In a linear stage, 4 mm steel balls roll between the carriage and the walls of an aluminium channel. This part is the wall's running surface. A gantry has four of this length, 400 a year.

Measure from the back of its seat, on the seat's midline:
- Seat: 7.02 mm high, 4 mm deep, 371 mm long, with a plate across each end. Both edges of its mouth carry a bead of the wall's metal, a triangle 1.6 mm wide and 0.4 mm high.
- A ball that just fits has its centre 4.755 mm out.
- A wire 0.8 mm thick moves with the carriage, its axis 2.2 mm out.

Each ball pushes at 45°, upward or downward, with 270 N at rest and up to 570 N in a hard start or a fault. The carriage is slid in from one end. Light grease, no seals, clean air.

A ball pressing with 270 N makes an estimated 2,700 MPa, so the surface has to be hard. The strip is 100Cr6, grooved soft, then hardened and ground.

It is 7 × 4 mm in section and 370 mm long, which leaves 0.5 mm at each end. The groove is a Gothic arch of 2.15 mm radius for a ball of 2 mm radius. Its two flanks touch the ball at 45°, so one groove takes load both ways.

The front edges have 0.8 mm bevels. The wall's beads are rolled over them and hold the strip along its whole length; a bead's 0.32 mm² just fills a bevel.

A relief 1.5 mm wide runs along the bottom of the groove, down to 1.5 mm from the back. It clears the wire by 0.3 mm and holds grease. Over the last 2.9 mm at each end the groove widens to a chamfer, so that the balls ride in without a step.

The part in CadQuery (millimetres):

```python
"""Raceway. A hardened strip that lies on its back, with the groove upward."""

import math
import cadquery as cq

X_TRAVEL = 300
OVER_TRAVEL = 71  # channel length less travel
X_LENGTH = X_TRAVEL + OVER_TRAVEL
WALL_Y = 24
BALL_D = 4
BALL_Y = 23.25
BALL_OFF = WALL_Y - BALL_Y  # a ball's centre from the face of each strip
ARCH_R, CONTACT_ANGLE = 2.15, 45  # Gothic arch
PRELOAD = 0.02  # across both rows, set by picking the balls in gauges of 0.002; the walls spring, so 0.01 to 0.03 along the travel gives 10 to 90 N a contact
RUN_IN = [(4, -0.02), (0.25, 0.05), (0, 0.3)]  # a ramp and a chamfer at both ends of a groove: from the end, and over the ball's radius; the ramp starts in the open groove, clear of the flanks, and cuts them from 2.9 off the end
RACE_W = 7
RACE_T = 4
RACE_END_GAP = 0.5
RELIEF_W, RACE_WEB, RACE_EDGE = 1.5, 1.5, 0.3  # the relief holds grease, and in a raceway the retaining wire
RACE_BEVEL = 0.8


def both_sides(half):
    """Corners of the right half, and their mirror images on the left."""
    return half + [(-u, v) for u, v in reversed(half)]


def ball_line(thick):
    """The height, over a strip's back, of the ball that just fits its groove."""
    return thick + BALL_OFF + PRELOAD / 4


def arch_centre(thick):
    """The centre of the flank on the -y side."""
    off, a = ARCH_R - BALL_D / 2, math.radians(CONTACT_ANGLE)
    return off * math.sin(a), ball_line(thick) + off * math.cos(a)


length = X_LENGTH - 2 * RACE_END_GAP
thick = RACE_T

side, (y, z) = RACE_W / 2, arch_centre(thick)
section = both_sides([(side - RACE_EDGE, 0), (side, RACE_EDGE), (side, thick - RACE_BEVEL), (side - RACE_BEVEL, thick)])
run_in = [(length / 2 - RUN_IN[0][0], 0), *[(length / 2 - back, BALL_D / 2 + wider) for back, wider in RUN_IN], (length / 2, 0)]

rise = math.sqrt(ARCH_R**2 - y**2)  # from the arch centres to the points where the flanks meet
groove = (
    cq.Workplane("YZ")
    .moveTo(0, z - rise)
    .threePointArc((ARCH_R - y, z), (0, z + rise))
    .threePointArc((y - ARCH_R, z), (0, z - rise))
    .close()
    .extrude(length / 2, both=True)
)
relief = (
    cq.Workplane("YZ")
    .center(0, RACE_WEB + thick / 2)
    .rect(RELIEF_W, thick)
    .extrude(length / 2, both=True)
)

result = cq.Workplane("YZ").polyline(section).close().extrude(length / 2, both=True).cut(groove).cut(relief)
for way in (1, -1):
    result = result.cut(
        cq.Workplane("XZ", origin=(0, 0, ball_line(thick)))
        .polyline([(way * x, r) for x, r in run_in])
        .close()
        .revolve(360, (0, 0, 0), (1, 0, 0))
    )
```
